Two identical pieces, meeting at z = 0, are to hold a small motor inside a closed plastic node. We make 40,000 a year.

From the node's centre, with x along the shaft:
- Motor: 20 mm across, with flats 15 apart facing ±z, from x = -11.5 to 13.5. A 6 mm nose stands out in front. Behind are a 10 mm boss and two tags, 7.3 off the axis in y.
- Node: a round 9.6 mm bore along z starts 23 mm out and narrows outward by 0.6° a side. Cross walls have their inner faces at x = ±16.2. The front one has slots 1.7 wide and 2.5 high at y = ±4.6.
- Plug bushes: one can sit in either side port, with its inner end at y = ±17.9 and a slot there 1.4 wide, 1.5 deep, at x = 0. That end is a tube, 11.5 mm outside and 7 mm inside. The holder backs it against a hand's push and keeps it from turning.

Motor torque stays under 1 mN m. Wires must reach the tags.

The torque is tiny, so what matters is location. I use ABS, injection moulded as two equal halves, each drawn along z.

Each half is a shell of 11.7 mm outer radius with 1.5 mm walls. The inside is 25.4 long for the 25 mm can. Two ribs lie on the can's flat and stop it turning, and a 6.08 mm hole centres the nose. The rear wall is open across 17.8 mm for the boss, tags and wires.

A hollow round stub, 9.5 mm across where it enters and tapered like the bore, slips into the node's bore and reaches 29 mm from the centre. Three ribs stiffen it. Two keys at the front lie in the cross wall's slots and fix the angle.

Wings 1.2 mm thick run out to both sides. They enter the bush's slot and stand behind it, so the plug's push goes into the holder and not the wires.

CAD program (CadQuery, mm):

```python
"""Motor holder."""

from math import radians, tan
import cadquery as cq

PITCH = 68
PORT_BORE = 9.6
GRIP = 0.04  # clearance round the motor's nose, on the radius
WALL, DRAFT, RIB_DRAFT, LEAD = 1.5, 1, 0.6, 0.4
PLAY = 0.2  # running clearance and end play
FIT = 0.1  # clearance of the stub in the node's bore, on the diameter
FACE = 24.5
BEARING_AT, BEARING_T = 17, 1.6
KEY_Y, KEY_W, KEY_H, KEY_L = 4.6, 1.6, 2.5, 1.5  # keys in the slots of the node's front cross wall fix the holder's angle
TRUNNION_D, TRUNNION_BORE, TRUNNION_END, TRUNNION_RIB = 10.6, 7, 29, 1.4
SHELF_END = BEARING_AT - BEARING_T / 2 - PLAY
CAN_AF = 15
CAN_L = 25
CAN_FRONT = 13.5
NOSE_D = 6
TAIL_D = 10
TAG_AT = 7.3
TAG_W = 1.6
HOLDER_R, HOLDER_RIB_AT, HOLDER_RIB = 11.7, 3, 1.2
BUSH_BACK, WING_H = BEARING_AT + BEARING_T / 2, 5.5  # where a plug bush's inner end stops when pushed, and the wings' height
RIB_T = 1.2
TAPER = 2 * tan(radians(RIB_DRAFT))


def tapered(d, z0, z1, draft=RIB_DRAFT):
    """A round boss or core along z, d across at z0 and narrower toward z1."""
    return cq.Workplane("XY", origin=(0, 0, z0)).circle(d / 2).extrude(z1 - z0, taper=draft)


def slab(length, width, z0, z1, x=0, y=0, draft=DRAFT):
    """A rib, pad or pocket along z, full size at z0 and smaller toward z1."""
    return cq.Workplane("XY", origin=(x, y, z0)).rect(length, width).extrude(z1 - z0, taper=draft)


def barrel(radius):
    """A long cylinder along x, centred on the origin."""
    return cq.Workplane("XY").cylinder(PITCH, radius).rotate((0, 0, 0), (0, 1, 0), 90)


def spigot(d, root, tip, lead=LEAD, taper=0):
    """A round seat's mate along z, d across at its root, with a lead-in."""
    end = (d - taper * (tip - root - lead)) / 2
    return (
        cq.Workplane("XZ")
        .polyline([(0, root), (d / 2, root), (end, tip - lead), (end - lead, tip), (0, tip)])
        .close()
        .revolve(360, (0, 0, 0), (0, 1, 0))
    )


def keys(root, tip):
    """Two keys along x that lie in the slots of the node's front cross wall."""
    key = (
        slab(abs(tip - root), KEY_W, 0, KEY_H, (root + tip) / 2, KEY_Y, draft=RIB_DRAFT)
        .edges(">Z and |X")
        .chamfer(0.3)
    )
    return key.union(key.mirror("XZ"))


def trunnion(root):
    """The stub that slips into the node's bore along z and locates the holder half; three ribs stiffen its hollow."""
    return tapered(TRUNNION_D, root, FACE - WALL).union(
        spigot(PORT_BORE - FIT, FACE - WALL, TRUNNION_END, taper=TAPER)
    )


def trunnion_hollow(floor):
    hollow = tapered(TRUNNION_BORE, TRUNNION_END, floor)
    rib = slab(TRUNNION_BORE, TRUNNION_RIB, floor, TRUNNION_END, x=(TRUNNION_BORE - TRUNNION_RIB / 2) / 2, draft=RIB_DRAFT)
    for a in (0, 120, 240):
        hollow = hollow.cut(rib.rotate((0, 0, 0), (0, 0, 1), a))
    return hollow


middle, room = CAN_FRONT - CAN_L / 2, CAN_L + 2 * PLAY
hollow = slab(room, 3 * HOLDER_R, 0, HOLDER_R, x=middle, draft=RIB_DRAFT).intersect(barrel(HOLDER_R - WALL))
for way in (1, -1):  # ribs that lie on the can's flat
    hollow = hollow.cut(slab(2 * room, HOLDER_RIB, HOLDER_R, CAN_AF / 2, y=way * HOLDER_RIB_AT))
hollow = hollow.union(
    slab(4 * WALL, 2 * (TAG_AT + TAG_W), 0, TAIL_D / 2 + PLAY, x=middle - room / 2)  # way for the tags and wires
)

holder = (
    slab(room + 2 * WALL, 3 * HOLDER_R, 0, 2 * HOLDER_R, x=middle)
    .intersect(barrel(HOLDER_R))
    .union(trunnion(HOLDER_R - WALL))
    .union(slab(RIB_T, 2 * (BUSH_BACK + KEY_L), 0, WING_H))  # wings that back and key a plug bush in either side port
    .union(keys(CAN_FRONT + WALL / 2, SHELF_END + KEY_L))
    .cut(hollow)
    .cut(trunnion_hollow(HOLDER_R))
    .cut(cq.Workplane("YZ").circle(NOSE_D / 2 + GRIP).extrude(FACE))
)

result = holder
```
